- Closes one end of a belt-driven axis: holds the cover strip, and stops the carriage if control is lost.
- Datum: rail seats, z = 0; beam centre, y = 0; distances along travel from the beam's end.
- Seats run from y = ±42 to a 2.5 mm high shoulder at ±57.5. M4 threads lie at y = ±50, 6 mm from the end.
- Rails end 15 mm from the beam's end; the carriage comes to 19 mm.
- A column is bolted against the beam's end later, and covers it up to z = 44.
- Two guard fins run through to the end: y = ±29.5 to ±32.1, 27 high.
- Cover strip: underside at z = 41, M3 screws at y = ±18, 6 mm from the end.
- A rubber pad, 35 × 10 × 6 mm, is stuck on facing the carriage, centred at z = 33.
- Worst case: 11.3 kg at 0.6 m/s; assume the pad yields 2.5 mm.
- Indoors, some flux fume. 600 a year.

The energy is ½ × 11.3 × 0.6² = 2.0 J, a mean force of about 810 N over 2.5 mm. It acts 33 mm above the seats, so the block must stand on both seats and bridge the fins.

I mill an arch from 6061-T6, 12 mm thick along the travel. That leaves 3 mm to the rails and, with the pad on, 1 mm to the carriage. The legs are 19 mm wide and stand 0.2 mm inside the shoulders, which place the block. Before its screws are tightened it is set flush with the beam's end by a straightedge, so that it can't hold the column off. The arch clears the fins by 1.5 mm above. Its 12.5 mm crown backs the pad except for 0.5 mm at the lower edge, and takes the cover's threads.

One long M4 screw passes down each leg. Tipping over the 6 mm to the block's edge loads each with 810 × 33 / (2 × 6) = 2.2 kN. The peak will be higher than this mean, so a full-speed stop must be tested. The column behind the block may take part of the load, but I don't count on it.

The part in CadQuery (millimetres):

```python
"""X end block. Its middle lies at x = 0, which is 6 mm from the beam's end; y and z are as in the brief."""

import cadquery as cq

PITCH = {3: 0.5, 4: 0.7, 5: 0.8, 6: 1, 8: 1.25}  # ISO coarse threads
CLEAR = {3: 3.4, 4: 4.5, 5: 5.5, 6: 6.6}  # ISO 273 medium

RAIL_Y = 50
BLOCK_H = 28
RAIL_W = 15
SHOULDER_Y = RAIL_Y + RAIL_W / 2
COVER_Z = 41
END_T = 12
SINK = 4.5
COVER_SCREWS = (-18, 18)
GUARD_TOP = BLOCK_H - 1

# over the guard fins
arch = (
    cq.Workplane("XY")
    .box(2 * END_T, 2 * 38, GUARD_TOP + 1.5, centered=(True, True, False))
    .edges("|X and >Z")
    .fillet(6.2)
)

end = (
    cq.Workplane("XY")
    .box(END_T, 2 * (SHOULDER_Y - 0.2), COVER_Z, centered=(True, True, False))
    .cut(arch)
)

result = (
    end.copyWorkplane(cq.Workplane("XY", origin=(0, 0, COVER_Z)))
    .pushPoints([(0, -RAIL_Y), (0, RAIL_Y)])
    .cboreHole(CLEAR[4], 1.5 * 4 + 2, SINK)
    .pushPoints([(0, y) for y in COVER_SCREWS])
    .cboreHole(3 - PITCH[3], 3, 8, depth=8 + 3 * PITCH[3])
)
```
